A removable pot for one small plant, hung in the water tank of a desk planter. Datum: pot axis, desk z = 0; mm.

- Root plug 45 across, 30 deep. Planted weight 2 N; soil is firmed down with 50 N.
- It rests on a ledge at z 95, 60.6 to 63 across. Below the ledge is a collar of 59.8 bore.
- The tank's floor is at z 19.5. A standpipe, 7.5 across, rises at radius 22.5 to z 58.8, the highest water.
- The soil must stay above the water and be fed by a felt wick, 6 x 50, that starts just above the tank's floor.
- A measuring cup, 40.5 across the mouth, stands upside down on the pot's floor before planting.
- The housing's top is at z 96. Fingers must lift the pot out, turn it freely, and stand it on a table.
- 50,000 a year, always damp.

PP stands constant damp and moulds well in a 1.8 mm wall. The pot needs no side slide.

The soil floor lies at z 61.3, 2.5 mm above the highest water, and its underside clears the standpipe by 0.7 mm. Soil depth is 36 mm. A central well, 19 mm across below its rounded mouth, reaches down into the water. The wick is pressed through a 5.2 mm hole in its bottom, and five 2 mm holes let water into the stones that fill it below the soil.

Six fins run on below the well to z 20.5, level with the wick's end. The lifted pot stands on them. In place they hang 1 mm above the tank's floor, so the rim carries the load: 50 N on about 144 mm² is 0.35 MPa.

The neck has 0.3 mm of play in the collar. The wall tapers below it to a 6 mm corner, which leads the pot in. Two opposite tabs rise 3.1 mm above the rim and lean outward for the fingers.

The model, in CadQuery:

```python
"""Inner pot."""

import math
import cadquery as cq

LEDGE_Z = 95
POT_TOP = 97.3
POT_H = 71
POT_BORE_R = 28
POT_LOW_R = 25.7
POT_DEPTH = 36
POT_WALL = 1.8
POT_NECK_R = 29.6
POT_RIM_R = 31.1
POT_CORNER, POT_CORNER_IN = 6, 3.4  # with the wall's taper, this leads the pot into the collar
TAB_TOP, TAB_R, TAB_ROOT_W, TAB_TIP_W = 100.4, 32.9, 17, 12.5
POT_WELL_R = 9.5
WICK_HOLE = 5.2
DRAIN_D = 2
DRAIN_R = 5.3
LEG_Z, LEGS, LEG_R, LEG_W, LEG_T = 20.5, 6, 14, 5.2, 1  # fins run on below the well to the wick's end: the lifted pot stands on them
STUB_D, SPRUE_TAPER = 3.4, 1.5


def slope(degrees):
    return math.tan(math.radians(degrees))


def peg(d, tip, root, draft=0.5):
    """A boss or hole along z: d across at its tip, wider toward its root."""
    way = math.copysign(1, root - tip)
    height = abs(root - tip)
    return cq.Workplane(obj=cq.Solid.makeCone(d / 2, d / 2 + height * slope(draft), height, cq.Vector(0, 0, tip), cq.Vector(0, 0, way)))


def rib(length, width, tip, root, draft=0.5):
    """A block along z: length x width at its tip, larger toward its root."""
    more = 2 * abs(root - tip) * slope(draft)
    return (
        cq.Workplane("XY")
        .workplane(offset=tip)
        .rect(length, width)
        .workplane(offset=root - tip)
        .rect(length + more, width + more)
        .loft(ruled=True)
    )


def tab_back():
    """The outer face of a lifting tab: root, middle and tip, as (radius, z)."""
    return (POT_RIM_R - 0.15, POT_TOP - 1), (POT_RIM_R + 0.45, POT_TOP + 0.7), (TAB_R, TAB_TOP - 1.2)


floor, bottom = POT_TOP - POT_DEPTH, POT_TOP - POT_H
well_low = POT_WELL_R - 1.5

back_root, back_middle, back_tip = tab_back()
outline = (
    cq.Sketch()
    .polygon([
        (-TAB_ROOT_W / 2 - 1.5, POT_TOP - 1.8),
        (TAB_ROOT_W / 2 + 1.5, POT_TOP - 1.8),
        (TAB_TIP_W / 2, TAB_TOP + 0.1),
        (-TAB_TIP_W / 2, TAB_TOP + 0.1),
        (-TAB_ROOT_W / 2 - 1.5, POT_TOP - 1.8),
    ])
    .vertices(">Y")
    .fillet(4)
    .reset()
)
tabs = (
    cq.Workplane("YZ")  # the revolve's seam falls between the tabs
    .moveTo(*back_root)
    .threePointArc(back_middle, back_tip)
    .threePointArc((TAB_R - 0.1, TAB_TOP - 0.3), (TAB_R - 1, TAB_TOP))
    .threePointArc((POT_RIM_R - 1, POT_TOP + 1.8), (POT_BORE_R + 1, POT_TOP - 0.3))
    .lineTo(POT_BORE_R + 1, POT_TOP - 1.3)
    .lineTo(POT_RIM_R - 0.3, POT_TOP - 1.3)
    .close()
    .revolve(360, (0, 0, 0), (0, 1, 0))
    .intersect(cq.Workplane("YZ").placeSketch(outline).extrude(40, both=True))
)

leg = rib(LEG_W, LEG_T, LEG_Z, floor - POT_WALL / 2).val()
well = cq.Solid.makeCone(well_low + POT_WALL / 2, POT_WELL_R + POT_WALL / 2, floor - bottom, cq.Vector(0, 0, bottom + POT_WALL / 2))
legs = (
    cq.Workplane("XY")
    .polarArray(LEG_R - LEG_W / 2, 180 / LEGS, 360, LEGS)
    .eachpoint(lambda loc: leg.moved(loc), combine=True)
    .cut(cq.Workplane(obj=well))
)

corners = [((WICK_HOLE / 2, bottom), 0), ((well_low + POT_WALL, bottom), 2.3), ((POT_WELL_R + POT_WALL, floor - POT_WALL), 1), ((POT_LOW_R + POT_WALL, floor - POT_WALL), POT_CORNER),
           ((POT_NECK_R, LEDGE_Z), 0), ((POT_RIM_R - 0.05, LEDGE_Z), 0), ((POT_RIM_R, POT_TOP), 1), ((POT_BORE_R, POT_TOP), 0.9),
           ((POT_LOW_R, floor), POT_CORNER_IN), ((POT_WELL_R, floor), 2.8), ((well_low, bottom + POT_WALL), 0.5), ((WICK_HOLE / 2, bottom + POT_WALL), 0)]
section = cq.Sketch().polygon([point for point, _ in corners + corners[:1]])
for point, radius in corners:
    if radius:
        section = section.vertices(cq.selectors.NearestToPointSelector((*point, 0))).fillet(radius).reset()

drains = (
    cq.Workplane("XY", origin=(0, 0, bottom))
    .polarArray(DRAIN_R, 60, 60, 5, fill=False)
    .circle(DRAIN_D / 2)
    .extrude(1.5 * POT_WALL, both=True)
)
pot = (
    cq.Workplane("XZ")
    .placeSketch(section)
    .revolve(360, (0, 0, 0), (0, 1, 0))
    .union(tabs)
    .union(legs)
    .union(peg(STUB_D, LEG_Z, bottom + 0.3, SPRUE_TAPER).translate((DRAIN_R, 0, 0)))  # the sprue is clipped level with the legs
    .cut(drains)  # water rises here into the stone bed
)

result = pot
```
